Inside a dial indicator the outer end of a hairspring needs a fixed anchor on the main plate, 10,000 a year. Taking the plate's rear face as datum, the plate is 2.3 mm thick with a 2 mm H7 through hole and a dial flat on its front; the spring is a strip 0.3 mm wide and 0.1 mm thick, centred 1.65 mm behind the datum, and ends in an open eye that wraps 220° round a 2 mm cylinder and must be held without swivelling. A bridge lies 2.69 mm behind the datum, and a wheel's edge passes 2 mm from the hole's axis; the spring pulls with only hundredths of a newton and a moment of up to 0.12 N mm.

The spring's eye has to be soldered so that it can't swivel, which makes brass the natural choice; C360 turns cleanly from rod.

A round neck, 2 mm across and 0.5 mm wide, takes the 0.3 mm strip with 0.1 mm to spare on each side. Being round, it needs no aiming when the stud is pressed in. The eye snaps on and finds its own direction before soldering. A 3 mm lip, 0.4 mm thick, keeps it from slipping off and ends 0.39 mm short of the bridge.

The 3 mm body passes the wheel with 0.5 mm of clearance, and its shoulder on the plate sets the neck at the spring's height. The press seat is 2.02 mm h6 with a lead-in. At 2.1 mm long it stops 0.2 mm below the dial.

The part in FreeCAD (millimetres):

```python
"""Stud. The free end of its lip is at z = 0, the plate's rear face at z = 2.3, and the dial lies towards +z."""

import FreeCAD as App
import Part
from FreeCAD import Vector

EDGE = 0.2
LEAD, LEAD_L = 0.07, 0.15  # lead-in of pivots, spigots and press seats
BACK_T = 1.5
CASE_H = 12.1
PLATE_T = 1.8  # its rim centres the bezel and holds it on
PILOT_L = 0.5  # centres the plate in the case's bore
FIT_D = 2.02
WHEEL_Z = 12.1
SHOULDER_L = 0.5
HAIR_W = 0.3
STUD_D, STUD_LIP, STUD_NECK_D, STUD_NECK_W = 3, 0.4, 2, 0.5  # the outer eye is soldered into this neck, which needs no aiming

PLATE_Z = BACK_T + CASE_H
PILOT_Z = PLATE_Z - PILOT_L
DIAL_Z = PLATE_Z + PLATE_T
HAIR_Z = WHEEL_Z - SHOULDER_L - HAIR_W / 2
STUD_Z = HAIR_Z - STUD_NECK_W / 2 - STUD_LIP

neck_end = STUD_LIP + STUD_NECK_W
seat = PILOT_Z - STUD_Z
length = DIAL_Z - EDGE - STUD_Z

outline = [
    Vector(0, 0, 0),
    Vector(STUD_D / 2, 0, 0),
    Vector(STUD_D / 2, 0, STUD_LIP),
    Vector(STUD_NECK_D / 2, 0, STUD_LIP),
    Vector(STUD_NECK_D / 2, 0, neck_end),
    Vector(STUD_D / 2, 0, neck_end),
    Vector(STUD_D / 2, 0, seat),
    Vector(FIT_D / 2, 0, seat),
    Vector(FIT_D / 2, 0, length - LEAD_L),
    Vector(FIT_D / 2 - LEAD, 0, length),
    Vector(0, 0, length),
]

profile = Part.Face(Part.makePolygon(outline + outline[:1]))
result = profile.revolve(Vector(0, 0, 0), Vector(0, 0, 1), 360)
Part.show(result)
```
